A small spring is wanted to swing the lid of an outdoor socket shut and stop it flapping. The lid turns 160° on a 2.5 mm pin and rests open at 82°. The spring sits on that pin in a bay 4.5 mm across and 7.3 mm long. One end bears on a fixed post whose face is 2 mm from the pin's axis, on a floor 5.5 mm from the axis; the other bears on a wall in the lid 2.25 mm from the axis. With the lid shut, the two ends stand 170° apart round the pin, and opening adds to that. About 1 N·mm is enough when shut, and the pull at 82° must stay a few N·mm so that a light detent can hold the lid. It gets wet with salt water. Yearly quantity: 20,000.

A torsion coil fits round the pin and needs no room of its own. Spring-hard stainless 316 wire, 0.4 mm thick, is coiled left-handed to a mean diameter of 3.6 mm, 4.0 mm outside.

It is shown wound at 82° with 11.7 turns at 0.5 mm pitch, about 6.3 mm long, so it lies loosely in the bay. Opening winds it tighter. At 160° the inside is still about 3.1 mm, clear of the 2.5 mm pin.

The rate is 190,000 x 0.4⁴ / (64 x 3.6 x 11.7) = 1.8 N·mm per radian. From 1 N·mm shut it rises to about 3.6 at 82° and 6 at 160°, where the wire sees 32 x 6 / (π x 0.4³) = 950 MPa, acceptable for hard spring wire.

The salt water decides the grade. The commoner 301 spring wire has no molybdenum: it pits there, and a pit can soon break so thin a wire. 316 has molybdenum and resists pitting better, and its tensile strength of about 1,600 MPa, drawn spring-hard, bears the 950.

Both legs are straight: 5 mm to reach down beside the post, just clear of the floor, and 3 mm to bear in the lid.

The part in CadQuery (millimetres):

```python
"""Lid spring."""

import cadquery as cq

HELD = 82
WIRE = 0.4  # spring-hard 316, as 301 pits in salt water
COIL_R = 1.8
COIL_PITCH = 0.5
COIL_ANGLE, BASE_LEG, LID_LEG = 11 * 360 + 170 + HELD, 5, 3

coil = cq.Wire.makeHelix(
    COIL_PITCH, COIL_PITCH * COIL_ANGLE / 360, COIL_R, lefthand=True
).Edges()[0]
coil_end = coil.positionAt(1)
path = cq.Wire.assembleEdges(
    [
        cq.Edge.makeLine(cq.Vector(COIL_R, BASE_LEG, 0), cq.Vector(COIL_R, 0, 0)),
        coil,
        cq.Edge.makeLine(coil_end, coil_end + coil.tangentAt(1) * LID_LEG),
    ]
)

spring = (
    cq.Workplane("XZ", origin=(COIL_R, BASE_LEG, 0))
    .circle(WIRE / 2)
    .sweep(path, transition="transformed")
)

result = spring
```
